On a spray drone, each arm's eight-sided tube, 40 mm across flats, leaves the body through a collar that is split lengthwise between the body's two halves, and this ring has to draw the collar shut on the tube by hand. Measured outward from the body's face, the collar is 47.2 mm across and 20 mm long, its last 6 mm taper by 9.5 degrees a side, and it carries a right-hand ridge 1 mm high and 1 mm wide at its tip, with 30 degree flanks, 4 mm pitch and 1.5 turns from 3.5 mm on. The arm brings up to 96 N m of bending there, in spray and weather, and 12,000 rings are needed a year.

The ring must close a split collar, so it pulls a cone over the collar's tapered end. Its bore narrows from 47.2 to 44.7 mm at the same 9.5 degrees. It sits 2 mm off the body's face, and that gap is its take-up: 2 mm of travel closes the cone by 0.33 mm on the radius.

PA6-GF30 resists the spray and is stiff enough for a ring 55 mm across and 20 mm long. At 12,000 a year it's injection moulded. The internal thread would need an unscrewing core, so the groove is chased on a lathe afterwards, 1.6 mm wide at its root for a 1 mm ridge. A relief behind it, 50 mm across, gives the tool its run-out. The mouth's 1.2 mm chamfer reaches past the thread's root, which helps the ridge to find its start. Thirty flutes give wet fingers a grip.

CAD program (CadQuery, mm):

```python
"""Root cap. Screws over the two halves of a collar until its cone wedges them onto the arm; the gap to the body is its take-up.
z = 0 is its mouth, 2 mm off the body's face, and z points outward along the arm."""

import math
import cadquery as cq

RIDGE_TIP, RIDGE_FLANK, RIDGE_PLAY, GROOVE_TIP = 1, 30, 0.3, 1.6  # moulded threads and their caps
COLLAR_D, COLLAR_L = 47.2, 20
COLLAR_CONE, COLLAR_TAPER = 6, 9.5  # length and angle of its end, which the cap wedges onto the arm
COLLAR_RIDGE, COLLAR_PITCH, COLLAR_THREAD, COLLAR_TURNS, COLLAR_RELIEF = 1, 4, 1.5, 1.5, 8  # from the cap's mouth
ROOT_CAP_D, ROOT_CAP_L, ROOT_CAP_GAP, ROOT_CAP_FLUTES = 55, 20, 2, 30
ROOT_CAP_MOUTH = 1.2  # its chamfer reaches past the thread's root


def rise(run, angle):
    return run * math.tan(math.radians(angle))


def coil(root, tip, depth, pitch, start, turns):
    """A right-hand trapezoidal ridge on a cylinder of radius root, from the height start on +y; tip: its width at that depth."""
    foot = tip / 2 + rise(depth + 0.2, RIDGE_FLANK)
    half = (
        cq.Workplane("XZ")
        .polyline([(root - 0.2, -foot), (root + depth, -tip / 2), (root + depth, tip / 2), (root - 0.2, foot)])
        .close()
        .sweep(cq.Wire.makeHelix(pitch, pitch / 2, root), isFrenet=True)
        .val()
    )
    return cq.Workplane("XY").newObject(
        [half.moved(cq.Location((0, 0, start + k * pitch / 2), (0, 0, 1), 90 + 180 * k)) for k in range(round(2 * turns))]
    )


def cap_groove(neck, depth, pitch, start, turns, toward):
    """The groove for a neck's ridge; screwed home, it bears on the flank that faces away from the neck's end."""
    slack = (GROOVE_TIP - RIDGE_TIP) / 2 + rise(RIDGE_PLAY, RIDGE_FLANK) - 0.02
    return coil(neck / 2 + RIDGE_PLAY, GROOVE_TIP, depth, pitch, start + toward * slack, turns)


inside, cone = COLLAR_D / 2 + RIDGE_PLAY, COLLAR_L - COLLAR_CONE - ROOT_CAP_GAP
narrow = COLLAR_D / 2 - rise(ROOT_CAP_L - 0.6 - cone, COLLAR_TAPER)

cap = (
    cq.Workplane("XZ")
    .polyline([
        (inside, ROOT_CAP_MOUTH), (inside + ROOT_CAP_MOUTH, 0), (ROOT_CAP_D / 2, 0),
        (ROOT_CAP_D / 2 - 0.3, ROOT_CAP_L - 2), (ROOT_CAP_D / 2 - 2.3, ROOT_CAP_L),
        (narrow + 0.6, ROOT_CAP_L), (narrow, ROOT_CAP_L - 0.6), (COLLAR_D / 2, cone), (inside, cone),
    ])
    .close()
    .revolve(360, (0, 0, 0), (0, 1, 0))
)

flute = cq.Solid.makeCone(1.4 - rise(ROOT_CAP_L - 2, 1), 1.4, ROOT_CAP_L - 2)
flutes = (
    cq.Workplane("XY", origin=(0, 0, 2))
    .polarArray(ROOT_CAP_D / 2 + 0.7, 0, 360, ROOT_CAP_FLUTES)
    .eachpoint(lambda loc: flute.moved(loc))
)
cap = cap.cut(flutes)

cap = cap.cut(cap_groove(COLLAR_D, COLLAR_RIDGE, COLLAR_PITCH, COLLAR_THREAD - COLLAR_PITCH, COLLAR_TURNS + 1.5, 1))
relief = (
    cq.Workplane("XY", origin=(0, 0, COLLAR_RELIEF))
    .circle(inside + COLLAR_RIDGE + 0.1)
    .extrude(cone - COLLAR_RELIEF)
)

result = cap.cut(relief)
```
